- Job: holds one end of a fixed roller chain in the trough of a machine bed, and stops a sliding pedestal before it runs off. The pedestal's sprocket climbs along this chain.
- Datum: trough floor and bed centreline.
- Bed: two tapped M6 holes in the floor, 15 mm either side of the centreline and 576 mm from the bed's middle. The bed ends at 600 mm.
- Chain: its line runs 6.5 mm above the floor. An M6 × 35 screw along that line draws the chain's end piece, whose face lies 562 mm from the middle.
- Pedestal: its underside passes 23 mm above the floor. Its outer face must stop 566 mm from the middle.
- Load: about 123 N of chain pull in normal use; 1.2 kN if someone forces the ratchet.
- Oily workshop. 200 a year.

Two jobs set the height. The chain pulls 6.5 mm above the floor, but the pedestal passes at 23 mm, so the block is 25 mm high and catches it by 2 mm.

It is a plain block of C45, 20 × 48 × 25 mm, sawn from bright flat bar, drilled and blackened. The 20 mm length, centred on the floor holes, puts the stop face at 566 mm. It also leaves the draw screw 15 mm beyond the block, enough for about 11 mm of thread in the chain's end piece, with 4 mm of gap left for tightening.

The draw screw passes through a 6.4 mm hole. Two 6.6 mm holes take the floor screws. Their counterbores, 11 mm wide and 7 deep, sink the 6 mm heads below the top. The block is most likely to tip when the pedestal is forced against it: the pedestal pushes at about 24 mm while the chain pulls back at 6.5 mm, so 1.2 kN × 17.5 mm ≈ 21 N m. The floor screws, 10 mm from the block's edge, share about 2.1 kN.

The model, in OpenSCAD:

```openscad
// Chain anchor.

$fn = 96;

TROUGH_D = 15;
PITCH = 12.7;
TEETH = 15;
PITCH_R = PITCH / 2 / sin(180 / TEETH);
SHAFT_H = 22;
CHAIN_H = SHAFT_H - PITCH_R;
BLOCK_L = 20;
BLOCK_W = 48;
BLOCK_H = 25;
BLOCK_SCREW_Y = 15;
SIDES = [-1, 1];
eps = 0.01;

// Cut down from the origin, through a block of height h.
module counterbore_hole(r, bore_r, bore_depth, h) {
    translate([0, 0, -h - eps])
        cylinder(r = r, h = h + 2 * eps);
    translate([0, 0, -bore_depth])
        cylinder(r = bore_r, h = bore_depth + eps);
}

// Stands on the trough's floor; it also ends the pedestal's travel.
module chain_anchor() {
    difference() {
        translate([-BLOCK_L / 2, -BLOCK_W / 2, 0])
            cube([BLOCK_L, BLOCK_W, BLOCK_H]);
        translate([0, 0, TROUGH_D + CHAIN_H])
            rotate([0, 90, 0])
                cylinder(d = 6.4, h = BLOCK_L + 2 * eps, center = true);
        for (s = SIDES)
            translate([0, s * BLOCK_SCREW_Y, BLOCK_H])
                counterbore_hole(3.3, 5.5, 7, BLOCK_H);
    }
}

chain_anchor();
```
